Inside a robot's head, one piece must carry the lit face, a 40 mm loudspeaker and the two helmet halves, about 1 kg in all, while the head nods by ±20°. From the point where the neck's upright axis meets the neck bracket's flat seat, with x to the left, y back and z up, the bracket has M3 threads at (3, ±11) and (−17, ±11) in (x, y); the helmet's ears are screwed on at x = ±95, y = −8, z = 26 and 48; and a clear window 136 mm wide, leaning back 8°, is bonded in front, with its upper and lower edges in a plane through y = −62, z = 47. Behind it sit 4 mm light guides, namely two eyes of 46 mm at x = ±30, z = 51, two brows and a smile, and an LED board held by M3 screws at (x, z) = (±48, 18) and (0, 81), 5 mm behind the guides; 20 are needed a year.

The face, ears and neck must keep their places to each other, so one printed PA12 piece ties them together; at 20 a year its branching shape needs no tool.

The mask is 4 mm thick, as the guides are, so they sit flush in openings 0.15 mm larger all round. Black paint keeps the light in the guides. A ledge follows the window's upper and lower edges and leaves 0.1 mm for the bond; the side edges have no ledge.

Behind the mask, three posts 5 mm long set the LED board's distance and hold inserts.

A 4 mm platform lies on the neck bracket and runs back under the loudspeaker, with a 32 mm opening for the sound. From it a crossbar 10 mm wide rises to both ears, where inserts take the helmet's screws. Two struts of 8 × 12 mm join the mask to this bar; nothing else ties the face to the platform.

The part in FreeCAD (millimetres):

```python
"""Head frame. The black mask behind the window, on a platform that carries the speaker and reaches out to both ears.

Here z counts from 545 below the neck bracket's seat; x and y are the brief's."""

import math
import FreeCAD as App
import Part
from FreeCAD import Vector

CLEAR = {2: 2.2, 2.5: 2.9, 3: 3.4, 4: 4.5, 5: 5.5, 6: 6.6, 10: 11}
INSERT_D, INSERT_L = 4, 5  # M3 heat-set insert
HEAD_SEAT_Z = 545
HEAD_SCREWS = [(3, 11), (-17, 11), (-17, -11), (3, -11)]
WALL = 2.5
BOSS = 9
HEAD_HALF = [(100, -50, 28, 546, 620, 2), (94, -78, 52, 530, 644, 2.2), (80, -106, 75, 514, 664, 2.5), (50, -127, 92, 504, 678, 2.6), (0, -134, 98, 502, 682, 2.7)]
HEAD = [(-x, *rest) for x, *rest in HEAD_HALF] + HEAD_HALF[-2::-1]
EAR = (-8, 582)
EAR_SCREW = 11
WINDOW_HALF, WINDOW_AT, WINDOW_LEAN, WINDOW_LEDGE, BOND_LINE = 68, (-62, 592), 8, 2.5, 0.1
HELMET_COLLAR_R = 64
MASK_Y = -94
MASK_T = 4
EYE = (30, 596)
EYE_D = 46
BROW, SMILE = ((30, 590), 38, 44, 58, 122), ((0, 575), 38, 45, 218, 322)  # middle, inner and outer radius, from and to degrees
FACE_BOARD_HOLES = [(-48, 563), (48, 563), (0, 626)]
FACE_BOARD_GAP = 5
SPEAKER_D, SPEAKER_Y = 40, 48
X, Y, Z = Vector(1, 0, 0), Vector(0, 1, 0), Vector(0, 0, 1)
FAR = 800


def polar(r, angle):
    return r * math.cos(math.radians(angle)), r * math.sin(math.radians(angle))


def both_sides(half):
    """A whole outline from its right half."""
    return [*half, *((-x, z) for x, z in reversed(half))]


def block(x0, x1, y0, y1, z0, z1):
    (x0, x1), (y0, y1), (z0, z1) = sorted((x0, x1)), sorted((y0, y1)), sorted((z0, z1))
    return Part.makeBox(x1 - x0, y1 - y0, z1 - z0, Vector(x0, y0, z0))


def rod(at, along, d, length):
    return Part.makeCylinder(d / 2, length, Vector(*at), along)


def arc_band(middle, inner, outer, start, end):
    """The round-ended face between two radii and two angles, on the front of the mask."""
    def at(r, a, r2=0, a2=0):
        (u, v), (du, dv) = polar(r, a), polar(r2, a2)
        return Vector(middle[0] + u + du, MASK_Y, middle[1] + v + dv)

    mean, half, between = (inner + outer) / 2, (outer - inner) / 2, (start + end) / 2
    arcs = [
        Part.Arc(at(inner, start), at(inner, between), at(inner, end)),
        Part.Arc(at(inner, end), at(mean, end, half, end + 90), at(outer, end)),
        Part.Arc(at(outer, end), at(outer, between), at(outer, start)),
        Part.Arc(at(outer, start), at(mean, start, half, start - 90), at(inner, start)),
    ]
    return Part.Face(Part.Wire([arc.toShape() for arc in arcs]))


def oval(x, u0, u1, v0, v1, fullness):
    """A closed curve within these bounds. Fullness 2 is an ellipse, 5 nearly a rectangle."""
    points = []
    for k in range(24):
        c, s = polar(1, 270 + k * 15)
        r = (abs(c) ** fullness + abs(s) ** fullness) ** (-1 / fullness)
        points.append(Vector(x, (u0 + u1 + (u1 - u0) * r * c) / 2, (v0 + v1 + (v1 - v0) * r * s) / 2))
    curve = Part.BSplineCurve()
    curve.interpolate(Points=points, PeriodicFlag=True, Parameters=[float(k) for k in range(25)])
    return Part.Wire([curve.toShape()])


def flowing(rows, wall=0.0):
    """A smooth body through rows along x. With a wall it is the room inside."""
    wires = []
    for k, (at, *bounds, fullness) in enumerate(rows):
        before, after = rows[max(k - 1, 0)], rows[min(k + 1, len(rows) - 1)]
        slopes = [(after[i] - before[i]) / (after[0] - before[0]) for i in range(1, 5)]
        shift = {0: wall, len(rows) - 1: -wall}.get(k, 0)
        bounds = [b + s * shift + way * wall * math.hypot(1, s) for b, s, way in zip(bounds, slopes, (1, -1, 1, -1))]
        wires.append(oval(at + shift, *bounds, fullness))
    return Part.makeLoft(wires, True, False, False, 8)


def insert_hole(at, along):
    return rod(at, along, INSERT_D, INSERT_L + 2.5)


def head(wall=0.0):
    return flowing(HEAD, wall)


WINDOW_PLANE = App.Placement(Vector(0, *WINDOW_AT), App.Rotation(X, 90 - WINDOW_LEAN))
EAR_SEAT = 95
EAR_POINTS = [(EAR[0], EAR[1] + z) for z in (-EAR_SCREW, EAR_SCREW)]


def brow_face(side, grow=0.0):
    (x, z), inner, outer, start, end = BROW
    return arc_band((side * x, z), inner - grow, outer + grow, start, end)


def smile_face(grow=0.0):
    middle, inner, outer, start, end = SMILE
    return arc_band(middle, inner - grow, outer + grow, start, end)


FRAME_T = 4
EYES = [(side * EYE[0], EYE[1]) for side in (1, -1)]

back, seat, board = MASK_Y + MASK_T, HEAD_SEAT_Z, MASK_Y + MASK_T + FACE_BOARD_GAP

# mask and window ledge
frame = head(WALL + 0.6).common(block(-WINDOW_HALF - 3, WINDOW_HALF + 3, MASK_Y, -42, 0, FAR))
ledge = block(-WINDOW_HALF, WINDOW_HALF, -FAR, FAR, -WINDOW_LEDGE, -BOND_LINE).transformed(WINDOW_PLANE.toMatrix())
frame = frame.fuse(head().common(ledge))
frame = frame.cut(head(2 * WALL).common(block(-FAR, FAR, back, FAR, 0, FAR)))
frame = frame.cut(rod((0, 0, 470), Z, 2 * HELMET_COLLAR_R + 2, 72))

# side arms, ear bridge, platform and face board bosses
arms = [block(side * 60, side * 68, back - 1, 0, 562, 574) for side in (1, -1)]
corners = both_sides([(60, seat), (EAR_SEAT, 562), (EAR_SEAT, 602), (EAR_SEAT - 10, 602), (56, seat + 10), (28, seat + FRAME_T)])
points = [Vector(x, EAR[0] - 5, z) for x, z in corners]
bridge = Part.Face(Part.makePolygon(points + points[:1])).extrude(Y * 10)
platform = block(-26, 26, -20, SPEAKER_Y + 24, seat, seat + FRAME_T)
platform = platform.makeFillet(12, [e for e in platform.Edges if e.BoundBox.ZLength > FRAME_T / 2])
bosses = [rod((x, back, z), Y, BOSS - 1, FACE_BOARD_GAP) for x, z in FACE_BOARD_HOLES]
frame = frame.fuse(arms + [bridge, platform] + bosses).removeSplitter()

# openings for the eyes, brows and smile
guides = [rod((x, MASK_Y, z), Y, EYE_D + 2 * 0.15, MASK_T) for x, z in EYES]
guides += [face.extrude(Y * MASK_T) for face in (brow_face(1, 0.15), brow_face(-1, 0.15), smile_face(0.15))]
frame = frame.cut(guides)

# screw, speaker and insert holes
holes = [rod((x, y, seat), Z, CLEAR[3], FRAME_T) for x, y in HEAD_SCREWS]
holes.append(rod((0, SPEAKER_Y, seat), Z, SPEAKER_D - 8, FRAME_T))
holes += [insert_hole((x, board, z), Y * -1) for x, z in FACE_BOARD_HOLES]
holes += [insert_hole((side * EAR_SEAT, y, z), X * -side) for side in (1, -1) for y, z in EAR_POINTS]
frame = frame.cut(holes)

result = frame.removeSplitter()
Part.show(result)
```
